Nine upper rollers in the etcher's conveyor are each driven by the roller below. Design the gear for the upper roller's end: 270 a year. Any dedicated tooling must pay back within two years.

The mating gear has 9 teeth, normal module 2.5, 20° pressure angle, a right-hand helix of 45° and a 12 mm face. Its tip diameter is 36.8 mm and its teeth are 5.6 mm deep. The axes are parallel. Their distance is 30.7 mm at rest and grows to 33.3 mm as thick boards lift the upper roller; drive must continue throughout, at equal speed.

The journal is 7.95 mm in diameter, with a 3 mm cross hole 11 mm behind the gear's mid-plane, and ends 17 mm behind that plane. The next upper roller is 45 mm away.

Speed is up to 18.5 rpm. A jam can bring 1.3 N m. The gear runs wet with ferric chloride at 40 °C, 50 °C in a fault.

The changing centre distance governs this gear. It has 9 teeth of module 2.5 for equal speed, with a left-hand 45° helix to suit its mate on a parallel axis.

At rest the axes are closer than the standard 31.8 mm, and full-size teeth would bottom. I shift the profile inward by 0.75 mm, to a tip diameter of 35.3 mm, which leaves 0.26 mm at the roots. At 33.3 mm the teeth still engage by 2.8 mm. Teeth of module 1.5, only 3.4 mm deep, would keep under 0.8 mm.

The 12 mm face gives a helical overlap of 12 x sin 45° / (2.5π) = 1.08, so one pair is always in contact, even at full lift.

PP resists the etchant. A jam puts 1,300 / 15.9 = 82 N on the teeth. The inward shift thins their roots and lowers the form factor from 0.34 to about 0.28, so they bear about 82 / (12 x 2.5 x 0.28) = 10 MPa.

The blank is turned, reamed to 8 mm and hobbed; 270 a year would hardly repay a mould. An 18 mm hub, 10 mm long, takes the 3 mm cross pin at its middle.

The model, in CadQuery:

```python
"""Upper gear."""

import math
import cadquery as cq

JOURNAL_D = 8
PRESS = 0.05
COUNT, MODULE, HELIX, SHIFT, BACKLASH = 9, 2.5, -45, -0.3, 0.5  # a helix over 0 is right-handed; the backlash is the pair's
GEAR_W = 12
HUB_D = 18
HUB_L = 10
PIN_D = 3
PIN_OFF = (GEAR_W + HUB_L) / 2

pitch_radius = MODULE * COUNT / math.cos(math.radians(HELIX)) / 2
tip_radius = pitch_radius + (1 + SHIFT) * MODULE


def gear_section(plane, phase=0):
    """Involute teeth of 20 degrees, square to the axis; a tooth points along x, turned by phase."""
    pitch, tip, pressure = pitch_radius, tip_radius, math.atan(math.tan(math.radians(20)) / math.cos(math.radians(HELIX)))
    base, root = pitch * math.cos(pressure), tip - 2.25 * MODULE
    thick = math.pi * pitch / COUNT + 2 * SHIFT * MODULE * math.tan(pressure) - BACKLASH / 2
    step = 2 * math.pi / COUNT

    def polar(r, angle):
        return r * math.cos(angle), r * math.sin(angle)

    def flank(r, side, turn):
        roll = math.acos(min(base / r, 1))
        half = thick / pitch / 2 + math.tan(pressure) - pressure - math.tan(roll) + roll
        return polar(r, turn + side * half)

    radii = [base + (tip - base) * f for f in (0, 0.2, 0.45, 0.7, 1)]
    start = math.radians(phase)
    section = plane.moveTo(*flank(root, -1, start))
    for i in range(COUNT):
        turn = start + i * step
        section = (
            section.lineTo(*flank(base, -1, turn))
            .spline([flank(r, -1, turn) for r in radii[1:]], includeCurrent=True)
            .threePointArc(polar(tip, turn), flank(tip, 1, turn))
            .spline([flank(r, 1, turn) for r in radii[-2::-1]], includeCurrent=True)
            .lineTo(*flank(root, 1, turn))
            .threePointArc(polar(root, turn + step / 2), flank(root, -1, turn + step))
        )
    return section.close()


def helical_teeth():
    """Teeth about z = 0, with a hub above them."""
    twist = math.degrees(GEAR_W * math.tan(math.radians(HELIX)) / pitch_radius)
    bottom = cq.Workplane("XY", origin=(0, 0, -GEAR_W / 2))
    gear = gear_section(bottom, -twist / 2).twistExtrude(GEAR_W, twist)
    hub = cq.Workplane("XY", origin=(0, 0, GEAR_W / 2)).circle(HUB_D / 2).extrude(HUB_L)
    return gear.union(hub)


bore = cq.Workplane("XY").circle(JOURNAL_D / 2).extrude(40, both=True)
pin_hole = cq.Workplane("YZ", origin=(0, 0, PIN_OFF)).circle((PIN_D - PRESS) / 2).extrude(HUB_D, both=True)

result = helical_teeth().cut(bore).cut(pin_hole)
```
